Design the hub that joins a two-row roller wheel to its shaft. Positions run along the axle from the wheel's middle, plus outward.

- Each row is a disc 7 mm thick with a 30 mm bore and a 4 mm cover plate outside it. The discs' inner faces are at ±6. Each row is held by five M4 x 20 screws at radius 28; the two rows are turned 18° to each other.
- The shaft is 12 mm, ends at +4.5 and has an M5 thread in its end. The screw there, M5 x 12 with a button head, holds the hub by a thick washer, 15 mm across and 2 mm thick. A 4 x 4 x 20 key with round ends sits in it from -27 to -7 and stands 1.5 mm proud.
- The inner ring of the shaft's outer bearing, 15 mm bore and 20.4 mm outside, has its face at -29. The hub must clamp it without touching the seal.

Peak torque is 10 N m, and up to 400 N bears on the wheel, with blows near 1 kN. Nothing may stand out beyond the outer cover plate in the middle. We need 80 a year, four to a robot.

Nearly every surface is round about one axis, so the hub is turned from 7075 bar, then drilled, tapped and broached.

A flange 64 mm across and 12 mm thick separates the discs. Spigots of 29.96 mm on both sides centre them and end flush with the cover plates at ±17. Ten M4 threads go right through the flange: five for each row, 18° apart, so the screws of one side never meet those of the other. Each screw has 9 mm in the thread.

A 19 mm nose reaches to -29 and presses on the bearing's inner ring only. At the outer end a recess, 22 mm wide and 12 mm deep, hides the end screw and its washer. Its floor is at +5, 0.5 mm past the shaft's end, so the screw pulls the hub and not the shaft's face.

The keyway runs right through, as broaching needs. At 10 N m the key carries 10 / 0.006 = 1,670 N on 16 × 1.5 mm, or 69 MPa.

CAD program (FreeCAD, mm):

```python
"""Wheel hub."""

import FreeCAD as App
import Part
from FreeCAD import Vector

CHAMFER = 0.5
WHEEL_AT = 245
ROLLERS = 10
DISC_T = 7
RETAINER_T = 4
WHEEL_SCREW_R = 28
WHEEL_SCREWS = 5
HUB_D, HUB_T, SPIGOT_D, SPIGOT_FIT, NOSE_D = 64, 12, 30, 0.04, 19
HUB_END = HUB_T / 2 + DISC_T + RETAINER_T
HUB_RECESS_D, HUB_RECESS = 22, 12
ROLLER_STEP = 360 / ROLLERS
BEARING_W = 9
BEARINGS_AT = (186, 207)
BEARING_END = BEARINGS_AT[1] + BEARING_W
SHAFT_D = 12
KEY_B = 4
KEY_RISE = 1.8
X, Z = Vector(1, 0, 0), Vector(0, 0, 1)
FLIP = App.Rotation(X, 180)
ROW_SIDES = (App.Rotation(), FLIP * App.Rotation(Z, ROLLER_STEP / 2))
DISC_SCREWS = [App.Rotation(Z, ROLLER_STEP / 2 + 360 / WHEEL_SCREWS * i).multVec(Vector(WHEEL_SCREW_R, 0, 0)) for i in range(WHEEL_SCREWS)]
HUB_TAPS = [side.multVec(screw) for side in ROW_SIDES for screw in DISC_SCREWS]
HUB_NOSE = BEARING_END - WHEEL_AT
SPIGOT_R = (SPIGOT_D - SPIGOT_FIT) / 2

hub = Part.makeCylinder(HUB_D / 2, HUB_T, Vector(0, 0, -HUB_T / 2))
spigot = Part.makeCylinder(SPIGOT_R, 2 * HUB_END, Vector(0, 0, -HUB_END))
spigot = spigot.makeChamfer(CHAMFER, [e for e in spigot.Edges if isinstance(e.Curve, Part.Circle)])
nose = Part.makeCylinder(NOSE_D / 2, -HUB_NOSE, Vector(0, 0, HUB_NOSE))  # clamps the outer bearing's inner ring
hub = hub.multiFuse([spigot, nose]).removeSplitter()

hub = hub.cut(Part.makeCylinder(SHAFT_D / 2, -4 * HUB_NOSE, Vector(0, 0, 2 * HUB_NOSE)))
hub = hub.cut(Part.makeCylinder(HUB_RECESS_D / 2, HUB_RECESS, Vector(0, 0, HUB_END - HUB_RECESS)))
hub = hub.cut(Part.makeCone(SHAFT_D / 2 + CHAMFER, SHAFT_D / 2, CHAMFER, Vector(0, 0, HUB_NOSE)))
hub = hub.cut(Part.makeBox(KEY_B, SHAFT_D / 2 + KEY_RISE, -4 * HUB_NOSE, Vector(-KEY_B / 2, 0, 2 * HUB_NOSE)))
hub = hub.cut([Part.makeCylinder(2, HUB_T, tap - Vector(0, 0, HUB_T / 2)) for tap in HUB_TAPS])  # M4

result = hub.removeSplitter()
Part.show(result)
```
